On the inner side of a prosthetic knee, a bearing bore 17 mm across opens in the shin frame and needs a cover against rain, dust and trouser cloth. The cover lies in a flat recess 32 mm from the leg's middle plane, while the frame's flank round it stands at 34 to 35 mm; bush and axle end below the recess's floor. Seen from the side, with the knee axis as datum, the recess runs straight from 17 mm ahead and 17 below to 10 ahead and 14 above, level to 3 behind, then round through 17 behind and 1 above to 8 behind and 13 below, and back in a curve; its two front corners are rounded with 2.5 mm, and 0.2 mm of play is added all round. Nothing loads it but knocks. Yearly need: 3,000.

A visible cover with no load suits an injection moulding in PC-ABS, which is tough enough for knocks. The cap follows the recess's outline but stays 0.2 mm inside it. Together with the recess's own play that leaves a 0.4 mm gap, in which the scar of a gate on the rim is hidden. The cap has no catch or screw: it is bedded in neutral-cure silicone, under its rim and in that gap, which holds it, keeps rain and dust out, and is cut for service.

It is 4 mm high, so it stands 1 to 2 mm proud of the flank, and its outer edge is rounded with 0.9 mm so that cloth slides over it. A solid piece that thick would sink as it cools, so it is hollowed 2.8 mm deep from behind, which leaves 1.2 mm in the face and round the rim. A middle panel raised by 0.5 mm stiffens the face. The sides have 1° of draft, and the inside corners a radius of 0.6 mm.

The model, in CadQuery:

```python
"""Inner axle cap, as it sits on the leg: x points ahead, y to the inner side from the leg's middle plane, and z up. The knee axis lies at x = 0, z = 515."""

import cadquery as cq

DRAFT = 1
MOULD_R = 0.6
GATE_ROOM = 0.2
AXLE_CAP = [(10, 529), (-3, 529), (-17, 516), (-8, 502), (17, 498)]
AXLE_CAP_Y, AXLE_CAP_T, CAP_WALL = 32, 4, 1.2
CAP_CORNER = 2.5


def side(y):
    """The side view's plane at y: its axes are x and z, and it faces -y."""
    return cq.Workplane("XZ", origin=(0, y, 0))


def axle_cap_outline(y, grow):
    outline = (
        side(y)
        .moveTo(*AXLE_CAP[4])
        .lineTo(*AXLE_CAP[0])
        .lineTo(*AXLE_CAP[1])
        .threePointArc(AXLE_CAP[2], AXLE_CAP[3])
        .tangentArcPoint(AXLE_CAP[4], relative=False)
        .close()
    )
    corners = outline.vertices().filter(lambda v: v.Center().x > 0).vals()
    rounded = outline.val().fillet2D(CAP_CORNER, corners)
    return side(y).add(rounded).toPending().offset2D(grow)


def make_outer_axle_cap():
    hollow = (
        axle_cap_outline(-AXLE_CAP_Y, -CAP_WALL - GATE_ROOM)
        .extrude(AXLE_CAP_T - CAP_WALL, taper=DRAFT)
        .faces("<Y")
        .edges()
        .fillet(MOULD_R)
    )
    cap = (
        axle_cap_outline(-AXLE_CAP_Y, -GATE_ROOM)
        .extrude(AXLE_CAP_T, taper=DRAFT)
        .faces("<Y")
        .edges()
        .fillet(0.9)
    )
    # raised middle panel
    panel = axle_cap_outline(-AXLE_CAP_Y - AXLE_CAP_T, -5).extrude(0.5)
    return cap.union(panel).cut(hollow)


result = make_outer_axle_cap().mirror("XZ")
```
